A drone's outer wing panels plug onto its centre panel and must pull off again by hand. This part carries the bending across that joint.

On each side of the joint lies a carbon spar tube, 8 mm outside and 6.1 mm in the bore. The two axes meet at 15 degrees, outer panel up. Each tube's mouth is 1.7 mm from the point where the axes cross, and both bores are free for well over 100 mm. The part is glued into the centre spar and stays there; the outer spar slides over it, hundreds of times.

Worst load: a pull-out puts 31.5 N on the outer panel, 0.22 m out, so 7 N m upward at the joint. It must not take a set. Rain gets in. Two per aircraft, 800 a year.

The bore fixes the outside at 6 mm, so strength has to come from the steel. A tube with a 0.6 mm wall has a section modulus of π(6⁴ - 4.8⁴) / (32 × 6) = 12.5 mm³, and 7 N m stresses it to 560 MPa. Soft 42CrMo4 could bend for good at that. Hardened and tempered to 40 HRC it yields at roughly 1,040 MPa, which is 13 N m.

A solid rod would be stronger still, but weighs about 24 g against 9.

Each leg is 55 mm long, of which 53 lie in the spar. That keeps the side force on the carbon near 7,000 / (⅔ × 53) = 200 N.

The tube is bent soft by 15° at a radius of 18 mm, then hardened. The bend ends 2.4 mm from the corner, so the leg is practically straight where it enters the spar. Chamfers of 0.4 mm lead it in, and blackening gives light protection from rust, but only while it is oiled. The outer spar wipes the oil off, and rust in a gap of 0.05 mm all round could jam the panel, so the free leg is dried and oiled again after rain. The other leg is degreased before it is glued.

The model, in CadQuery:

```python
"""Wing joiner. Hardened, it bears 13 N m; a pull-out at 5.4 g asks 7."""

import math
import cadquery as cq

LEAD_IN = 0.4
DIHEDRAL = 15
JOINER, JOINER_WALL = (6, 55, 18), 0.6  # diameter, leg, bend radius


def cranked_rod(d, leg, radius, wall=None):
    """A rod or tube along y, bent up by the dihedral at its middle."""
    angle = math.radians(DIHEDRAL)
    tangent = radius * math.tan(angle / 2)
    path = (
        cq.Workplane("YZ")
        .moveTo(-leg, 0)
        .lineTo(-tangent, 0)
        .tangentArcPoint((tangent * math.cos(angle), tangent * math.sin(angle)), relative=False)
        .lineTo(leg * math.cos(angle), leg * math.sin(angle))
    )
    section = cq.Workplane("XZ", origin=(0, -leg, 0)).circle(d / 2)
    if wall:
        section = section.circle(d / 2 - wall)
    rod = section.sweep(path)
    return rod.faces("%PLANE").edges(cq.selectors.LengthNthSelector(-1)).chamfer(LEAD_IN)


result = cranked_rod(*JOINER, JOINER_WALL)
```
